A bendable cable chain leaves a steel hat-section casing, 92 x 27.5 mm, and the piece must carry the chain, close the casing and pass the cables. Measured from the joint's middle, an insulator ends at 105 mm, a 4 mm cable comb enters from the front at 109, the casing has 3.1 mm screw holes at 111.5, 42 mm above and below mid-height, and ends at 116 (front 120.5), and the first link turns 15 degrees each way about an upright axis at 122.6, on 6.75 mm pins that rise from 43.8 to 45 mm off mid-height. Four 8.9 mm cables lie 6.5 and 19.5 mm above and below mid-height, and an earth cable with an 11 mm wide lug lies 31 mm above or below, depending on the end served; a pin can pull with 127 N, plastics must be V0, and the yearly need is 6,000.

One piece serves both ends, so everything is mirrored about mid-height, including a way for the earth lug at top and bottom. Each is 11.6 mm from front to back but only 8.4 mm high, so the 11 mm lug must go through with its width front to back.

PA6 V0 suits the ears, which must spring over the pins. They are 2 mm thick, start 44 mm from mid-height and overlap the pins by 1 mm, so 127 N bears with 127 / (6.75 x 1) = 19 MPa. The eyes are 7 mm and sit 0.125 mm towards the casing, so a pull finds no slack. The ears remain the weak point: their strain at that load is to be tested.

A 2 mm wall from 105 mm shuts the casing, with four ways of 11 x 11 mm for the cables. Behind it a 4.25 mm slot takes the comb. Bosses of 6 mm with 2.3 mm pilots stand under the casing's holes for tapping screws. The mould parts on the pivot plane, with slides for the eyes and both ends.

The model, in FreeCAD:

```python
"""Collar."""

import math

import FreeCAD as App
import Part
from FreeCAD import Vector

LENGTH, HEIGHT, DEPTH = 1000, 92, 27.5
TOP, BACK = HEIGHT / 2, 9.5
WEB, STEP, SHOULDER = BACK - DEPTH, -4.5, 38.5
SHEET, WALL, DRAFT, PLAY, ROOT_R = 0.8, 2, 0.6, 0.3, 0.5
WEB_IN, STEP_IN = WEB + SHEET, STEP + SHEET
INSIDE, TOP_IN = SHOULDER - SHEET - PLAY, TOP - SHEET - PLAY
POLE_PITCH = 13
POLES = {net: (1.5 - i) * POLE_PITCH for i, net in enumerate(["N", "L1", "L2", "L3"])}
LINKS = 25
PITCH = 14.8
PIVOTS = [LENGTH / 2 + (i - LINKS - 0.5) * PITCH for i in range(2 * LINKS + 2)]
SLAT_X, SLAT_L, SLAT_Y, SLAT_Z, LINK_WALL = 10.1, 11.4, 8.75, 43.2, 1.4
BELL_Y = SLAT_Y - LINK_WALL
EAR_Z, EAR_R, TAB_L, TAB_Y, TAB_Z = 44, 7, 5.8, 8, 42
BORE_Y = 5.5
EYE_D = 7
PIN_D = 6.75
EYE_SHIFT = (EYE_D - PIN_D) / 2
LEAD_L = 1
LEAD_H = 0.5
CHANNEL_L = 116
SCREW_X = 111.5
SCREW_Z = 42
SCREW_PILOT = 2.3
BOSS_D = 6
LUG_D = 11
COLLAR_X = 105
SLIP = 0.25
POCKET_H = POLE_PITCH - WALL
BODY_Z = 2 * POLE_PITCH + WALL / 2
FLOOR_X, APRON_X, COLLAR_END, COLLAR_Y, APRON_T, CHEEK_X, CHEEK_Y = CHANNEL_L + PLAY, 119.5, 126, -11, 1, 117, -12.5
ROOM_Z, SKIRT_X, EARTH_WAY = 35.9, 93, (27.3, 35.7)
CLAMP_T = 4
CLAMP_X = COLLAR_X + WALL + (CLAMP_T + SLIP) / 2
SIDES = (1, -1)


def across(x):
    """The plane (y, z) at x; it faces right."""
    return App.Placement(Vector(x, 0, 0), App.Rotation(Vector(1, 1, 1), 120))


def upright(y):
    """The plane (x, z) at y; it faces the front."""
    return App.Placement(Vector(0, y, 0), App.Rotation(Vector(1, 0, 0), 90))


def pad(plane, u, v, depth, taper=0):
    """Extrudes the rectangle that spans u and v; a single number spans both sides of the middle."""
    u, v = (s if isinstance(s, tuple) else (-s, s) for s in (u, v))
    a, b = abs(u[1] - u[0]) / 2, abs(v[1] - v[0]) / 2
    inset = abs(depth) * math.tan(math.radians(taper))
    a2, b2 = a - inset, b - inset
    solid = Part.makeWedge(-a, 0, -b, -b2, -a2, a, abs(depth), b, b2, a2)
    turn = App.Rotation(Vector(1, 0, 0), 90 if depth > 0 else -90)
    solid.Placement = plane * App.Placement(Vector(sum(u) / 2, sum(v) / 2, 0), turn)
    return solid


def about(middle, size):
    return middle - size / 2, middle + size / 2


HALF = SHEET / 2


def make_ear(root, pivot):
    """A free arm that snaps over the next pin. The eye's far rim takes a pull, the round nose a push."""
    low = EAR_Z - 1
    neck, tip = root + LINK_WALL + ROOT_R, pivot + EAR_R
    wide = TAB_Y + ROOT_R  # reaches into the cheeks

    def at(x, y):
        return Vector(x, y, low)

    outline = Part.Wire([
        Part.LineSegment(at(root, -wide), at(neck, -wide)).toShape(),
        Part.LineSegment(at(neck, -wide), at(neck, -TAB_Y)).toShape(),
        Part.Arc(at(neck, -TAB_Y), at(neck - ROOT_R, -EAR_R - ROOT_R), at(neck, -EAR_R)).toShape(),
        Part.LineSegment(at(neck, -EAR_R), at(pivot, -EAR_R)).toShape(),
        Part.Arc(at(pivot, -EAR_R), at(tip, 0), at(pivot, EAR_R)).toShape(),
        Part.LineSegment(at(pivot, EAR_R), at(neck, EAR_R)).toShape(),
        Part.Arc(at(neck, EAR_R), at(neck - ROOT_R, EAR_R + ROOT_R), at(neck, TAB_Y)).toShape(),
        Part.LineSegment(at(neck, TAB_Y), at(neck, wide)).toShape(),
        Part.LineSegment(at(neck, wide), at(root, wide)).toShape(),
        Part.LineSegment(at(root, wide), at(root, -wide)).toShape(),
    ])
    ear = Part.Face(outline).extrude(Vector(0, 0, TOP - low))
    ear = ear.cut(Part.makeCylinder(EYE_D / 2, TOP - low + 2, at(pivot - EYE_SHIFT, 0) - Vector(0, 0, 1)))

    slope = math.tan(math.radians(DRAFT))
    underside = [
        (root - 1, EAR_Z - (pivot - root + 1) * slope),
        (tip + 1, EAR_Z + (EAR_R + 1) * slope),
        (tip + 1, low - 1),
        (root - 1, low - 1),
    ]
    lead_in = [  # lead-in for the pin
        (tip - LEAD_L, EAR_Z),
        (tip + LEAD_L, EAR_Z + 2 * LEAD_H),
        (tip + LEAD_L, EAR_Z),
    ]
    for points in (underside, lead_in):
        profile = Part.makePolygon([Vector(x, -BACK, z) for x, z in points + points[:1]])
        ear = ear.cut(Part.Face(profile).extrude(Vector(0, 2 * BACK, 0)))
    return ear


floor, front = FLOOR_X + LINK_WALL, -BACK
mouth = PIVOTS[0] - PITCH + SLAT_X + SLAT_L / 2

tab = pad(across(FLOOR_X), BACK, (TAB_Z, TOP), TAB_L)
tab = tab.cut(pad(across(floor), TAB_Y, (SLAT_Z, TOP), TAB_L))
parts = [
    tab,
    pad(upright(front + PLAY), (CHEEK_X, mouth), (SHOULDER, SLAT_Z), front + PLAY - COLLAR_Y),
    pad(upright(COLLAR_Y), (CHEEK_X, COLLAR_END), (SHOULDER, SLAT_Z), COLLAR_Y - CHEEK_Y),
]
for y in (STEP_IN, BACK):  # screw boss on two ribs
    screw, way = Vector(SCREW_X, 0, SCREW_Z), Vector(0, y, 0)
    inset = abs(y) * math.tan(math.radians(DRAFT))
    boss = [
        Part.makeCone(BOSS_D / 2, BOSS_D / 2 - inset, abs(y), screw, way),
        pad(upright(0), about(SCREW_X, BOSS_D / 2), (SCREW_Z - BOSS_D, SCREW_Z), -y, DRAFT),
        pad(upright(0), (SCREW_X - BOSS_D, SCREW_X), about(SCREW_Z, BOSS_D / 2), -y, DRAFT),
    ]
    if y == STEP_IN:
        boss = [s.makeChamfer(HALF, [e for e in s.Edges if abs(e.CenterOfMass.y - y) < 1e-4]) for s in boss]
    pilot = Part.makeCone(SCREW_PILOT / 2, SCREW_PILOT / 2 + inset, abs(y), screw, way)
    parts.append(boss[0].multiFuse(boss[1:]).cut(pilot))
upper = parts[0].multiFuse(parts[1:])
parts = [upper, upper.mirror(Vector(0, 0, 0), Vector(0, 0, 1))]

for y in (front, BACK):
    parts.append(pad(upright(0), (COLLAR_X - PLAY, floor), INSIDE, -y, DRAFT))
    parts.append(pad(upright(0), (FLOOR_X, floor + 1), SLAT_Z, -y, DRAFT))
for y, z in [(WEB_IN + PLAY, INSIDE), (STEP_IN + PLAY, TOP_IN), (BACK, TOP_IN)]:  # a wall shuts the channel
    parts.append(pad(upright(0), (COLLAR_X - PLAY, COLLAR_X + WALL), z, -y, DRAFT))
collar = parts[0].multiFuse(parts[1:]).removeSplitter()
collar = collar.cut(pad(across(COLLAR_X), DEPTH, TOP, -WALL))

collar = collar.multiFuse([
    pad(across(floor), (front, BACK), SLAT_Z, mouth - floor),
    pad(across(APRON_X), (COLLAR_Y, front), SLAT_Z, mouth - APRON_X),
    pad(across(mouth), (COLLAR_Y, COLLAR_Y + APRON_T), SLAT_Z, COLLAR_END - mouth),
]).removeSplitter()
collar = collar.cut(pad(across(mouth), BELL_Y, EAR_Z, floor - mouth, DRAFT))
collar = collar.cut(pad(across(mouth), BELL_Y, ROOM_Z, COLLAR_X + WALL - mouth, DRAFT))
collar = collar.cut(pad(upright(front), about(CLAMP_X, CLAMP_T + SLIP), ROOM_Z, front + BORE_Y))  # for the clamp
for z in POLES.values():
    collar = collar.cut(pad(across(COLLAR_X), BORE_Y, about(z, POCKET_H), WALL))
for side in SIDES:  # a way for the earth lug, and a skirt that shuts the casing's open back beside the insulator, from 105 to 93
    collar = collar.cut(pad(across(COLLAR_X), LUG_D / 2 + PLAY, tuple(side * z for z in EARTH_WAY), WALL))
    skirt_z = (side * (BODY_Z + PLAY), side * (TOP_IN - PLAY))
    collar = collar.fuse(pad(across(COLLAR_X), (BACK - WALL, BACK), skirt_z, SKIRT_X - COLLAR_X, DRAFT))

ear = make_ear(FLOOR_X, PIVOTS[0])
collar = collar.multiFuse([ear, ear.rotated(Vector(0, 0, 0), Vector(1, 0, 0), 180)])

result = collar.removeSplitter()
Part.show(result)
```
